Lower chassis half of an indoor toy tracked forklift, 30,000 a year. Datum: floor under the front axle; x rearward, z up, y sideways; mm.
- Upper shell: joint at z 19.5, body 73 wide, ending at x 88. Screws 2.3 from below at (−6.9, ±28.5), (82.7, ±29.3). Its back wall has a slot for the switch, 5.4 wide, from the joint to z 27.7; the lower half closes it up to z 25.2. Its posts end at z 14.6 over the lid's nuts.
- Drive shafts: x 0, z 16.5, in 6 mm bushes at y ±6.3 and ±35.4. Wheels are pressed on with 80 N inward.
- Gear pins, 2 mm, z 18.5: x 12.1, 23.6, 35.1.
- Motors 20.1 high, 15.1 wide, 25 long: y ±25.4, z 18.5, front x 49.
- Rear axles, 3 mm: x 54, z 16.5, inner ends y ±34.5.
- Track plates on the flanks: screws 2.3 at x 24 and 33, z 13.
- Three AAA cells between the motors, loaded from below; lid nuts M2 at (30.5, 0), (80.5, ±21).
- Board 46 × 30: centre x 62.5, underside z 23.
- Carpet edges of 3 mm must pass.

Everything that turns should drop in from above, so the shell is an open tub, injection moulded in ABS with 2 mm walls and parted at the joint. The gear pins' axis lies 1 mm under the joint, one pin radius, so the pins end flush in open slots on slim posts. Ribs cradle the motors in the same way.

The 80 N comes in along the drive shafts. The posts of the two inner bushes are therefore two sides of one closed box, 10 mm long and tied by 1.6 mm ribs, and each side backs the other.

The belly is at z 3.9. The battery bay opens through it, and its roof carries the board's posts. Hexagon pockets with crush ribs grip the lid's nuts. They open upward, so the upper shell's posts keep the nuts in against the driver's push.

Only the track plates' screw holes and the rear axles' blind seats run sideways; a slide on each side of the mould cores them.

The model, in FreeCAD:

```python
"""Lower shell."""

import math
import FreeCAD as App
import Part
from FreeCAD import Vector

DRAFT = 0.6
NO_DRAFT_TO = 3.01  # walls up to this height stand square
WALL, RIB, RIM = 2, 1.6, 1.3
LEAD_IN = 0.3
CRUSH, CRUSH_DEEP, CRUSH_W, CRUSH_L = 0.2, 0.35, 0.7, 5  # press fits grip by ribs or barbs, which are twice the moulding tolerance tight and flatten
PILOT = 1.8
SCREW_HOLE = 2.5
SCREW_WELL = 4.8
SCREW_BOSS = 4.6
WELL_TUBE = 7
PIN = 2
PIN_SEAT = 2.05
BUSH_D = 6
BUSH_L = 2
SIDES = -1, 1
BAND = 1
LUG_H = 1.8
DRUM_R = 13.7
AXLE_Z, WHEELBASE = DRUM_R + BAND + LUG_H, 54
FRONT, REAR = (0, AXLE_Z), (WHEELBASE, AXLE_Z)
NOSE_R, CONE_Y, CONE_SLOPE = 12.6, 26.6, 0.4
SIDE_Y = 36.5
BACK_X = 88
SEAM_Z = 19.5
BELLY_Z = AXLE_Z - NOSE_R
SHELL_SCREWS = [(x, s * y) for x, y in ((-6.9, 28.5), (82.7, 29.3)) for s in SIDES]
SHELL_SEAT_Z = 14.8
TRACK_SCREWS = [(24, 13), (33, 13)]
AXLE_D = 3
AXLE_L = 43.5
AXLE_END_Y = 78
AXLE_FLOOR_Y = AXLE_END_Y - AXLE_L  # the axle bottoms here, in a blind seat of the lower shell
MODULE = 0.5
PINION_TEETH = 10
STEP_TEETH = 36
OUTPUT_TEETH = 39
GEAR_Z = SEAM_Z - PIN / 2
STEP_GAP = MODULE * (PINION_TEETH + STEP_TEETH) / 2
THIRD_X = math.sqrt((MODULE * (PINION_TEETH + OUTPUT_TEETH) / 2) ** 2 - (GEAR_Z - AXLE_Z) ** 2)
SECOND_X, CROWN_X = THIRD_X + STEP_GAP, THIRD_X + 2 * STEP_GAP
INNER_BUSH_Y = 7.3
BUSH_BOX_W = 10
STEP_L = 12.1
CROWN_L = 6.6
GEAR_SEATS = [(THIRD_X, 9.2, STEP_L, 16), (SECOND_X, 12.3, STEP_L, 16), (CROWN_X, 17.8, CROWN_L, 10)]  # x, y, gear length, pin length
GEAR_POST, GEAR_POST_CHAMFER = (4.8, 3.6), 0.7
MOTOR_D = 20.1
MOTOR_FLATS = 15.1
MOTOR_L = 25
MOTOR_BOSS, MOTOR_REAR_BOSS = 6.15, 10
MOTOR_X = 49
MOTOR_Y = 25.4
CELL_PITCH = 10.6
BAY_X, BAY_Y, BAY_TOP = (36.5, 86), 16.1, 16.2
LID_T, LID_Y, LID_SCREWS, LID_SEAT_Z = 1.4, 16.7, [(30.5, 0), *[(80.5, s * 21) for s in SIDES]], 6.1
LID_HOLE = 2.2
CLIP_D = 4
NUT_AF = 4
NUT_Z = 11.6
NUT_BOSS_Z = 14.2
CONTACT_Z = 5.45
TAB_W = 2.4
BOARD_T = 1.2
BOARD_X = 62.5
BOARD_Z = 23
BOARD_SCREWS, BOARD_RESTS = [(-19.5, -11.5), (19.5, 11.5)], [(-19.5, 12), (13, -13.3)]


def outline(points, grow=0):
    """A closed convex outline, its sides moved out by grow; a third number rounds that corner."""
    corners = []
    for before, point, after in zip(points[-1:] + points[:-1], points, points[1:] + points[:1]):
        at = Vector(*point[:2])
        back, on = (Vector(*before[:2]) - at).normalize(), (Vector(*after[:2]) - at).normalize()
        half = back.getAngle(on) / 2
        at = at - (back + on) * (grow / math.sin(2 * half))
        if len(point) > 2 and point[2]:
            r = point[2] + grow
            reach, rise = r / math.tan(half), r / math.sin(half) - r
            corners.append([at + back * reach, at + (back + on).normalize() * rise, at + on * reach])
        else:
            corners.append([at])
    return closed(corners)


def closed(corners):
    """A wire through points and three-point arcs, joined by lines."""
    edges = []
    for corner, following in zip(corners, corners[1:] + corners[:1]):
        if len(corner) == 3:
            edges.append(Part.Arc(*corner).toShape())
        if (corner[-1] - following[0]).Length > 1e-6:
            edges.append(Part.makeLine(corner[-1], following[0]))
    return Part.Wire(edges)


def rect(x0, x1, y0, y1, r=0):
    return [(x0, y0, r), (x1, y0, r), (x1, y1, r), (x0, y1, r)]


def pad(at, w, h):
    return rect(at[0] - w / 2, at[0] + w / 2, at[1] - h / 2, at[1] + h / 2)


def polar(r, angle, at=(0, 0)):
    x, y, *_ = at
    return Vector(x + r * math.cos(math.radians(angle)), y + r * math.sin(math.radians(angle)), 0)


def disc(at, d):
    return Part.Wire([Part.makeCircle(d / 2, Vector(at[0], at[1], 0))])


def hexagon(at, across_flats):
    return [tuple(polar(across_flats / math.sqrt(3), 60 * k, at)) for k in range(6)]


def wraps(wheels):
    """For wheels in anticlockwise order: the angles at which a belt comes onto each and leaves it."""
    leaves = [math.degrees(math.atan2(b[1] - a[1], b[0] - a[0]) - math.acos((a[2] - b[2]) / math.dist(a[:2], b[:2]))) for a, b in zip(wheels, wheels[1:] + wheels[:1])]
    return [(on, on + (off - on) % 360) for on, off in zip(leaves[-1:] + leaves[:-1], leaves)]


def loop(wheels, grow=0):
    return closed([[polar(w[2] + grow, a, w) for a in (on, (on + off) / 2, off)] for w, (on, off) in zip(wheels, wraps(wheels))])


def taper(z0, z1, draft=None):
    """What the draft takes off a side or a radius between these heights."""
    if draft is None:
        draft = DRAFT if abs(z1 - z0) > NO_DRAFT_TO else 0
    return abs(z1 - z0) * math.tan(math.radians(draft))


def prism(points, z0, z1, draft=None, draw=outline):
    """The outline, full size at z0, leaning in toward z1 by the draft."""
    lean = taper(z0, z1, draft)
    start = draw(points).translated(Vector(0, 0, z0))
    if not lean:
        return Part.Face(start).extrude(Vector(0, 0, z1 - z0))
    end = draw(points, -lean).translated(Vector(0, 0, z1))
    return Part.makeLoft([start, end], True, True)


def rod(at, d, z0, z1, draft=None, seam=0):
    """A round prism from z0 up to z1, with the seam of its side at that angle."""
    lean, base = taper(z0, z1, draft), Vector(at[0], at[1], z0)
    if lean:
        solid = Part.makeCone(d / 2, d / 2 - lean, z1 - z0, base)
    else:
        solid = Part.makeCylinder(d / 2, z1 - z0, base)
    return solid.rotated(base, Vector(0, 0, 1), seam)


def turned(profile, at=(0, 0)):
    """A round solid from (radius, z) points."""
    section = Part.Face(Part.makePolygon([Vector(r, 0, z) for r, z in profile + profile[:1]]))
    return section.revolve(Vector(0, 0, 0), Vector(0, 0, 1), 360).translated(Vector(at[0], at[1], 0))


def crush_rib(crest, way, z0, z1):
    """A V-rib whose crest points that way. It starts at z0, and sinks into its wall at z1 as a lead-in."""
    back, lead = polar(-1, way), math.copysign(2 * LEAD_IN, z1 - z0)
    corners = [[crest]] + [[crest + back * CRUSH_DEEP + polar(CRUSH_W / 2, way + s * 90)] for s in SIDES]
    section = Part.Face(closed(corners)).translated(Vector(0, 0, z0))
    run = Vector(0, 0, z1 - lead - z0)
    return [section.extrude(run), section.translated(run).extrude(back * CRUSH + Vector(0, 0, lead))]


def bore(at, d, z0, z1, lead=LEAD_IN):
    """A cored hole with a lead-in at z0."""
    end = d / 2 - taper(z0, z1)
    return turned([(0, z0), (d / 2 + lead, z0), (d / 2, z0 + math.copysign(lead, z1 - z0)), (end, z1), (0, z1)], at)


def across(wire, y0, y1):
    """A wire in x and z, drawn out from y0 to y1."""
    face = Part.Face(wire).rotated(Vector(0, 0, 0), Vector(1, 0, 0), 90)
    return face.translated(Vector(0, y0, 0)).extrude(Vector(0, y1 - y0, 0))


def along(wire, x0, x1):
    """A wire in y and z, drawn out from x0 to x1."""
    face = Part.Face(wire).rotated(Vector(0, 0, 0), Vector(1, 1, 1), 120)
    return face.translated(Vector(x0, 0, 0)).extrude(Vector(x1 - x0, 0, 0))


def chassis_plan(wall):
    r = 3 - wall
    return [(-20, wall - SIDE_Y), (BACK_X - wall, wall - SIDE_Y, r), (BACK_X - wall, SIDE_Y - wall, r), (-20, SIDE_Y - wall)]


def tub(wall):
    """The lower shell's skin, or with a wall the room in it."""
    shoulder, end = CONE_Y - wall / 5, SIDE_Y + 2
    r_nose = NOSE_R - wall
    r_end = r_nose - CONE_SLOPE * (end - shoulder)
    section = [(0, -end), (r_end, -end), (r_nose, -shoulder), (r_nose, shoulder), (r_end, end), (0, end)]
    face = Part.Face(Part.makePolygon([Vector(0, y, AXLE_Z - r) for r, y in section + section[:1]]))
    # The round nose about the front axle
    nose = face.revolve(Vector(0, 0, AXLE_Z), Vector(0, 1, 0), 90)
    belly = face.extrude(Vector(BACK_X + 2, 0, 0))
    upper = prism([(-r if r else BACK_X + 2, y) for r, y in section], AXLE_Z, SEAM_Z, -DRAFT)
    body = nose.multiFuse([belly, upper]).removeSplitter()
    body = body.common(prism(chassis_plan(wall), SEAM_Z, 0))
    notch = rect(-20, -6.3 + wall * 0.8, -7.5 - wall * 0.8, 7.5 + wall * 0.8)
    return body.cut(prism(notch, BELLY_Z - 1, 9.6 + wall * 0.8))


def cradle(at, d):
    """A slot that is open upward, round a part of that diameter."""
    (x, y), r = at, d / 2
    return closed([
        [Vector(x - r, y, 0), Vector(x, y - r, 0), Vector(x + r, y, 0)],
        [Vector(x + r + 0.15, y + 12, 0)],
        [Vector(x - r - 0.15, y + 12, 0)],
    ])


def toward_bay(at):
    """The point inside the battery bay from which a lobe reaches out to a lid screw."""
    return min(max(at[0], BAY_X[0] + 4), BAY_X[1] - 4), min(max(at[1], 4 - LID_Y), LID_Y - 4)


def lid(play, z0, z1):
    """The lid's plate and its lobes, larger by the play."""
    solids = [prism(rect(BAY_X[0] - 0.6 - play, BAY_X[1] + 0.4 + play, -LID_Y - play, LID_Y + play, 0.5), z0, z1)]
    for at in LID_SCREWS:
        solids.append(prism([(*at, WELL_TUBE / 2 + play), (*toward_bay(at), WELL_TUBE / 2 + play)], z0, z1, draw=loop))
    return solids


def side_holes():
    """x, z, diameter and inner end of the holes that the side cores make."""
    return [(*at, PILOT, 30.6) for at in TRACK_SCREWS] + [(*REAR, AXLE_D + 0.1, AXLE_FLOOR_Y)]


floor, roof = BELLY_Z + 1, BAY_TOP + RIB
post_x, post_y = CROWN_X - GEAR_POST[0] / 2, GEAR_SEATS[2][1]

# All that stands in the shell
inside = [prism(rect(BAY_X[0] - RIB, BACK_X - 1, -BAY_Y - RIB, BAY_Y + RIB), floor, roof)]
for at in SHELL_SCREWS:
    inside.append(rod(at, WELL_TUBE + 0.3, floor, SHELL_SEAT_Z + WALL + 0.8, seam=180 if at[0] < 0 else 0))
inside += lid(RIB, floor, BELLY_Z + LID_T + RIM)
for at in LID_SCREWS:
    bay = toward_bay(at)
    inside.append(rod(at, WELL_TUBE + 3, floor, LID_SEAT_Z + LID_T + RIB, seam=math.degrees(math.atan2(bay[1] - at[1], bay[0] - at[0]))))
    inside.append(prism([(*at, WELL_TUBE / 2 + 0.1), (*bay, 0.5)], floor, NUT_BOSS_Z, draw=loop))
# The inner bushes' posts are two sides of one box, which bears the thrust when a sprocket is pressed on its shaft
bush_box = prism(pad((0, 0), BUSH_BOX_W, 2 * INNER_BUSH_Y + 0.1), floor, SEAM_Z)
inside.append(bush_box.cut(prism(pad((0, 0), BUSH_BOX_W - 2 * RIB, 2 * (INNER_BUSH_Y - BUSH_L) - 0.1), floor, SEAM_Z, -DRAFT)))
for s in SIDES:
    inside.append(prism(rect(REAR[0] - 3, REAR[0] + 3, s * (AXLE_FLOOR_Y - RIM), s * (SIDE_Y - 1)), floor, SEAM_Z))
    for x, y, length, _ in GEAR_SEATS:
        posts = [pad((x, s * middle), *GEAR_POST) for middle in (y - GEAR_POST[1] / 2, y + length + GEAR_POST[1] / 2)]
        if x == CROWN_X:
            # The crown's inner post is chamfered where the second gear's teeth pass it
            posts[0] = [
                (post_x + GEAR_POST_CHAMFER, s * post_y),
                (post_x, s * (post_y - GEAR_POST_CHAMFER)),
                (post_x, s * (post_y - GEAR_POST[1])),
                (post_x + GEAR_POST[0], s * (post_y - GEAR_POST[1])),
                (post_x + GEAR_POST[0], s * post_y),
            ]
        inside += [prism(post, floor, SEAM_Z) for post in posts]
    for x, z in TRACK_SCREWS:
        inside.append(prism(pad((x, s * (SIDE_Y - 3.8)), SCREW_BOSS + 0.2, 6.6), floor, z + SCREW_BOSS / 2))
    for x in (MOTOR_X - 0.85, MOTOR_X + MOTOR_L + 0.85):
        inside.append(prism(pad((x, s * (MOTOR_Y - 1)), RIB, 16), floor, SEAM_Z))
    for x in (MOTOR_X + 10, MOTOR_X + 15):
        inside.append(prism(pad((x, s * (MOTOR_Y + 0.5)), RIB, 19), floor, roof))

# The skin, less the room that is left free in it
shell = tub(0).cut(tub(WALL).cut(inside)).removeSplitter()

pockets = []
for s in SIDES:
    groove = across(disc(FRONT, 30), s * 10.2, s * 12.2).cut(across(disc(FRONT, 2 * NOSE_R - 1.4), s * 10.2, s * 12.2))
    pockets.append(groove.common(across(outline(rect(-20, -4, 0, 12)), s * 10.2, s * 12.2)))
    pockets.append(across(cradle(FRONT, BUSH_D + 0.05), s * (INNER_BUSH_Y - BUSH_L - 0.5), s * (SIDE_Y + 1)))
    for x, y, length, pin in GEAR_SEATS:
        middle = y + length / 2
        pockets.append(across(cradle((x, GEAR_Z), PIN_SEAT), s * (middle - pin / 2 - 0.1), s * (middle + pin / 2 + 0.1)))
    motor = (s * MOTOR_Y, GEAR_Z)
    can = along(cradle(motor, MOTOR_D + 0.2), MOTOR_X + 2, MOTOR_X + MOTOR_L - 2)
    pockets.append(can.common(along(outline(pad(motor, MOTOR_FLATS + 0.2, 30)), MOTOR_X + 2, MOTOR_X + MOTOR_L - 2)))
    pockets.append(along(cradle(motor, MOTOR_BOSS + 0.1), MOTOR_X - 2, MOTOR_X))
    pockets.append(along(cradle(motor, MOTOR_REAR_BOSS + 0.1), MOTOR_X + MOTOR_L, MOTOR_X + MOTOR_L + 2))
    for x, z, d, end in side_holes():
        pockets.append(across(disc((x, z), d), s * end, s * (SIDE_Y + 1)))
shell = shell.cut(pockets)

pockets = []
for at in SHELL_SCREWS:
    pockets.append(rod(at, SCREW_WELL + 0.2, BELLY_Z, SHELL_SEAT_Z))
    pockets.append(rod(at, SCREW_HOLE, SHELL_SEAT_Z, SHELL_SEAT_Z + WALL))
    pockets.append(bore(at, SCREW_BOSS + 0.2, SHELL_SEAT_Z + WALL + 0.8, SHELL_SEAT_Z + WALL, 0.2))
shell = shell.cut(pockets)

# Battery bay
shell = shell.cut(prism(rect(*BAY_X, -BAY_Y, BAY_Y), BELLY_Z, BAY_TOP))
shell = shell.cut(lid(0.15, BELLY_Z, BELLY_Z + LID_T))
pockets, bosses, last_pockets = [], [], []
for at in LID_SCREWS:
    pockets.append(rod(at, WELL_TUBE + 0.3, BELLY_Z + LID_T, LID_SEAT_Z + LID_T, DRAFT))
    pockets.append(bore(at, CLIP_D + 0.3, LID_SEAT_Z + LID_T, NUT_Z - LID_T))
    pockets.append(rod(at, LID_HOLE + 0.1, NUT_Z - LID_T, NUT_Z))
    # The nut's hexagon, with crush ribs from its floor on and a lead-in at its mouth
    pockets.append(prism(hexagon(at, NUT_AF + 0.04), NUT_Z, NUT_BOSS_Z, 0))
    for turn in (30, 150, 270):
        bosses += crush_rib(polar((CRUSH - NUT_AF) / 2, turn, at), turn, NUT_Z, NUT_Z + min(CRUSH_L, NUT_BOSS_Z - NUT_Z - LEAD_IN))
    r = (NUT_AF + 0.04) / math.sqrt(3) + 0.1
    last_pockets.append(turned([(0, NUT_BOSS_Z), (r, NUT_BOSS_Z), (0, NUT_BOSS_Z - min(r, NUT_BOSS_Z - NUT_Z - 0.1))], at))
for x, way in zip(BAY_X, (1, -1)):
    for y in (-1.5 * CELL_PITCH, way * CELL_PITCH / 2, 1.5 * CELL_PITCH):  # T-ribs that hold the contacts' edges
        bosses.append(prism(pad((x + way * 0.4, y), 1.6, 1.1), BAY_TOP + 0.5, CONTACT_Z))
        bosses.append(prism(pad((x + way * 1.25, y), 1.2, 3.2), BAY_TOP + 0.5, CONTACT_Z))
    last_pockets.append(prism(pad((x + way * 0.65, way * CELL_PITCH), 1, TAB_W + 0.6), BAY_TOP, roof))
for x, y in BOARD_SCREWS:
    bosses.append(rod((BOARD_X + x, y), SCREW_BOSS + 0.2, roof, BOARD_Z))
    last_pockets.append(bore((BOARD_X + x, y), PILOT, BOARD_Z, roof - 0.3))
for x, y in BOARD_RESTS:
    bosses.append(rod((BOARD_X + x, y), 2.6, roof, BOARD_Z))
bosses.append(prism(pad((BACK_X - WALL / 2, 0), WALL - 0.3, 5), SEAM_Z, BOARD_Z + BOARD_T + 1))  # closes the switch's slot
shell = shell.cut(pockets).removeSplitter()
shell = shell.multiFuse(bosses).removeSplitter()
shell = shell.cut(last_pockets)

result = shell.removeSplitter()
Part.show(result)
```
